A pallet stacker has a sprung castor on each side of its drive wheel; this piece holds one of them to the chassis. Datum: x from the fork heel toward the tail, y from the middle, z from the floor.
- Castor: top plate 140 x 110 x 10, centred at (645, 275), upper face at z = 185, held by M10 x 25 bolts from below on 105 x 80. There is no access from above.
- Chassis: bulkhead face at x = 528; side panel's inner face at y = 392 as far as x = 670, then a skirt that curves inward to y = 387 at x = 715.
- A 10 mm web that carries the drive's deck stands on top, at y = 203.
- The drive unit sweeps a radius of 151 about (675, 0).
- The castor presses up with at most 2.05 kN, its wheel up to 38 mm behind the swivel.
- 240 a year, for both sides of the truck.

With no access from above, the bolts need threads in the shelf itself. An M10 x 25 bolt has 15 mm left after the castor's plate, so the shelf is 15 mm thick and threaded right through.

That thickness is ample for the load. If only the bulkhead held it, 2.05 kN at 155 mm would bend a section 222 x 15 with 0.32 kNm, or 38 MPa. The weld to the side panel and the web on top help further, so mild steel S235 will do.

The shelf fills the corner between bulkhead and panel and ends at x = 715, level with the castor's plate. Its inner edge at y = 170 supports the web and stays 19 mm outside the drive's sweep. The rear outer corner is cut off from (675, 392) to (715, 370) to clear the curving skirt. It is a flat laser-cut plate with through threads, so the same piece turned over fits the other side.

The model, in CadQuery:

```python
"""Castor shelf. x and y are the truck's; z = 0 is the middle of the plate's thickness, 192.5 above the floor."""

import cadquery as cq

HALF, PLATE_T = 400, 8
INSIDE = HALF - PLATE_T
REAR_WALL_X = 520
BAY_X = REAR_WALL_X + PLATE_T
CASTOR_X = 645
CASTOR_Y = 275
CASTOR_PITCH = (105, 80)  # top plate of ISO 22883
CASTOR_SHELF_T, CASTOR_SHELF = 15, [(BAY_X, 170), (715, 170), (715, 370), (675, INSIDE), (BAY_X, INSIDE)]


def make_castor_shelf():
    return (
        cq.Workplane("XY")
        .polyline(CASTOR_SHELF)
        .close()
        .extrude(CASTOR_SHELF_T / 2, both=True)
        .edges("|Z and >X and <Y")
        .fillet(10)
        .faces(">Z")
        .workplane(origin=(CASTOR_X, CASTOR_Y, 0))
        .rarray(*CASTOR_PITCH, 2, 2)
        .hole(10)
    )


result = make_castor_shelf()
```
